This part guides the sliding fork that tensions a rubber track; each track frame has one at the front and one 121 mm behind it, and 400 are needed a year. Heights are from the ground and widths from the track's centre plane. The fork is a box section 60 wide and 40 high, centred at 147, with a 10 mm plate welded along each side, from 30 to 40 out. These plates reach up to 162. Their lower edge is at 132, but with the fork slid fully back it comes down to 108.5 in the front guide. The frame is 133 wide inside, with a 45 degree corner of 29 at its outboard top. Its ceiling is at 175 over the front guide and 182 over the rear one. A roller of 108 diameter has its axis at 76, 53 behind the front guide's rear face. A bump lifts the fork against the front guide with 26 kN. Mud gets in.

One shape serves both places, so it must fit under the lower ceiling: 133 mm wide, with its top at 174.8. It is laser cut from 6 mm S355 and welded into the frame.

The opening follows the fork with 0.5 mm of play. Two slots run down to a height of 107, which leaves the deep part of the fork's plates 1.5 mm clear when it slides back. The slots start at 26 mm from the centre, 4 mm inside the plates, and the opening's upper corners slope, so that the fork's welds pass. A 52 mm tongue between the slots carries the box from below. The lower edge stops at 94, where the roller is still about 2 mm away.

The box's flat top, about 45 mm wide, bears with 26 kN / (45 × 6) = 96 MPa. Only 7.3 mm of plate is left over the opening, so in front it depends on the frame's top being welded to it. I want that spot tested.

CAD program (CadQuery, mm):

```python
"""Tensioner guide."""

import cadquery as cq

SHIM = 1
LIGHT = 5
PLATE = 6
THICK = 10
SEAM_GAP = 0.3
IDLER_W = 49
IDLER_SPACER = 4
ROLLER_W = 110
ROLLER_SPACER = 10
END_FLOAT = 0.5
FRAME_IN = ROLLER_W / 2 + ROLLER_SPACER + END_FLOAT + SHIM  # half the track frame's inside width; a spindle goes in with room, and is then shimmed to suit
FRAME_FRONT = -903
FRAME_TOP = 180
FRAME_SLOPE = 0.06
FRAME_BEVEL = 32
BLADE_Y = IDLER_W / 2 + IDLER_SPACER + END_FLOAT + SHIM
TENSION_Z = 147
BLADE_H = 30
SLIDER = (2 * BLADE_Y, 40)
GUIDE_SLOT = 107
GUIDE_LOW = 94
GUIDES_X = (FRAME_FRONT + 2, -780)
BLADE_PLAY = 0.5


def frame_top(x):
    return FRAME_TOP + (x - FRAME_FRONT) * FRAME_SLOPE


def bulkhead(x, low=104):
    top, bevel = frame_top(x) - LIGHT - SEAM_GAP, FRAME_BEVEL - 2
    return (
        cq.Workplane("XY")
        .polyline([(FRAME_IN, low), (FRAME_IN, top), (bevel - FRAME_IN, top), (-FRAME_IN, top - bevel), (-FRAME_IN, low)])
        .close()
        .extrude(PLATE)
        .edges("|Z")
        .edges(cq.selectors.BoxSelector((-FRAME_IN - 1, top - bevel - 1, -1), (bevel - FRAME_IN + 1, top + 1, PLATE + 1)))
        .fillet(9)
    )


out, edge, top = BLADE_Y + THICK + BLADE_PLAY, BLADE_H / 2 + BLADE_PLAY, SLIDER[1] / 2 + BLADE_PLAY
tongue, low = BLADE_Y - 4, GUIDE_SLOT - TENSION_Z
half = [(tongue, -top), (tongue, low), (out, low), (out, edge), (BLADE_Y + top - edge, edge), (BLADE_Y, top)]  # the slope and the wide slot clear the blade's welds
slot = (
    cq.Workplane("XY", origin=(0, TENSION_Z, 0))
    .polyline(half + [(-x, z) for x, z in half[::-1]])
    .close()
    .extrude(25, both=True)
)

result = bulkhead(GUIDES_X[0], GUIDE_LOW).cut(slot)
```
